A small propellant accumulator sits outside a spacecraft's hull and needs a fairing against sun and dust. The hull is a cylinder of 1,870 mm radius. The accumulator is 100 mm in diameter and 520 long with round ends; it lies along the hull with its axis 62 mm above the surface. From its centre there is room on the hull for 235 mm to either side, 410 mm one way along the hull and 440 the other. At one accumulator in four an antenna's rod overhangs this room: it lies along the hull, its axis 62 mm above the surface and 6.5° round from the accumulator's, is 32 mm thick and 46 at its end, and reaches from the 410 mm side to 15 mm past the accumulator's centre. The accumulator's 8 mm line comes up under the fairing through a grommet of 14 mm bore in the hull, whose inside is open to space. The fairing is bedded in silicone, which is cut when the accumulator needs service. Eight a year.

A closed, rounded cover this shallow can be drawn from one sheet, with no seams to weld. I use 2 mm 5052-H32: a laser-cut blank is drawn over a punch and trimmed to the hull. The sides lean 28°, the plan corners have a 170 mm radius and the top edge is rounded to 35, so the metal flows without tight corners and the piece lifts off the punch.

At 125 mm high it leaves 11 mm over the accumulator, whose top is 112 mm off the hull. Its foot is 780 mm long and about 418 wide where it meets the curved skin, which leaves some 26 mm at each side for the bead of silicone and the knife. The trimmed edge follows a radius 0.1 mm larger than the hull's, so it beds evenly. The air under the cover leaves through the gap round the accumulator's line, which must stay open: shut in, it would push the fairing off with some 30 kN in space.

Beside the antenna the fairing's side clears the rod's thick end by 14 mm, and the knife passes under it, where 39 mm are free. But the foot reaches 13 mm under that end, so this fairing can't go straight on or off: it is moved along a line that leans 20° away from the rod, and then passes it with 7 mm to spare.

The part in build123d (millimetres):

```python
"""Capsule."""

import math
from build123d import *

HULL_R = 1867
SKIN_T = 3
SKIN_R = HULL_R + SKIN_T
CAPSULE_L = 780
CAPSULE_W = 420
CAPSULE_H = 125
CAPSULE_T = 2
FOOT = (Align.CENTER, Align.CENTER, Align.MIN)


def peg(d, at, along, length, mode=Mode.ADD):
    with Locations(Plane(Vector(at), z_dir=Vector(along))):
        Cylinder(d / 2, length, align=FOOT, mode=mode)


def bore(d, at, along, depth):
    peg(d, at, along, depth, Mode.SUBTRACT)


def rounded(length, width, radius, x=0, y=0, z=0):
    with BuildSketch(Plane.XY.offset(z)) as sketch:
        with Locations((x, y)):
            RectangleRounded(length, width, radius)
    return sketch.sketch


def capsule_body(inset, low=-30):
    """The fairing's outside, or with the wall as inset its inside."""
    lean = 28
    grow = math.tan(math.radians(lean)) * -low - inset / math.cos(math.radians(lean))
    with BuildPart() as body:
        extrude(rounded(CAPSULE_W - 14 + 2 * grow, CAPSULE_L + 2 * grow, 170 + grow, z=low), CAPSULE_H - inset - low, taper=lean)
        fillet(body.faces().sort_by(Axis.Z)[-1].edges(), 35 - inset)
    return body.part


with BuildPart() as fairing:
    add(capsule_body(0))
    add(capsule_body(CAPSULE_T, -31), mode=Mode.SUBTRACT)
    bore(2 * SKIN_R + 0.2, (0, -CAPSULE_L, -SKIN_R), (0, 1, 0), 2 * CAPSULE_L)

result = fairing.part
```
